Background: the foot end of an aluminium sun lounger stands on two legs, and this bar joins their tops. It is also what people take hold of to lift and wheel the lounger.

Requirements:
- The legs are vertical 40 x 40 x 2 tubes in 6063, with their axes 500 mm apart.
- The bar's axis meets theirs 330 mm above the ground. Its top should be level with the seat rails, at 350 mm.
- No open tube ends or sharp corners where hands and shins go.
- A 120 kg person may sit on its middle: 1,200 N downward.
- It lives outdoors.
- 2,000 a year.

A bar 40 mm high on an axis at 330 mm comes out level with the rails at 350 mm, so the legs' own 40 x 40 x 2 tube in 6063-T6 fits. It is also a comfortable size to grip.

Both ends are mitred at 45 degrees. Butting the bar between the legs would leave their tops open to rain and hands; the mitres close both corners without caps. The bar is 500 mm between the leg axes and 540 mm along its top.

Someone sitting on the middle gives at most 1,200 x 500 / 4 / 3,668 = 41 MPa there, away from the welds. If the corners hold the ends stiffly, it is about 20 MPa at the welds.

It is sawn from stock, TIG-welded in a jig and powder coated, with no drilling. The mitres meet in a square edge at each outer corner, so the weld there is dressed to a 2 mm radius before coating; that still leaves 2 mm of metal over the inside corner.

The part in FreeCAD (millimetres):

```python
"""Foot bar. It lies along z, from one leg's axis at z = 0 to the other's; its top faces -x."""

import math
import FreeCAD as App
import Part
from FreeCAD import Vector


def tan(degrees):
    return math.tan(math.radians(degrees))


POST_W, POST_H, POST_WALL = 40, 40, 2
INNER_R, THIN_WALL = 0.5, 2
SEAT_W = 540
LENGTH = SEAT_W - POST_W
START_MITRE, END_MITRE = 45, -45


def rounded_bar(w, h, radius, length):
    box = Part.makeBox(w, h, length, Vector(-w / 2, -h / 2, -POST_W))
    upright = [e for e in box.Edges if e.BoundBox.ZLength > length / 2]
    return box.makeFillet(radius, upright)


def section(w, h, wall, length):
    corner = min(wall, THIN_WALL) + INNER_R
    outer = rounded_bar(w, h, corner, length)
    inner = rounded_bar(w - 2 * wall, h - 2 * wall, max(corner - wall, 0.1), length)
    return outer.cut(inner)


bar = section(POST_W, POST_H, POST_WALL, LENGTH + 2 * POST_W)

# side view between the two mitres, wider than the tube
side = Part.makePolygon([
    Vector(-POST_W, -POST_H, -POST_W * tan(START_MITRE)),
    Vector(POST_W, -POST_H, POST_W * tan(START_MITRE)),
    Vector(POST_W, -POST_H, LENGTH + POST_W * tan(END_MITRE)),
    Vector(-POST_W, -POST_H, LENGTH - POST_W * tan(END_MITRE)),
    Vector(-POST_W, -POST_H, -POST_W * tan(START_MITRE)),
])
mitred = Part.Face(side).extrude(Vector(0, 2 * POST_H, 0))

result = bar.common(mitred)
Part.show(result)
```
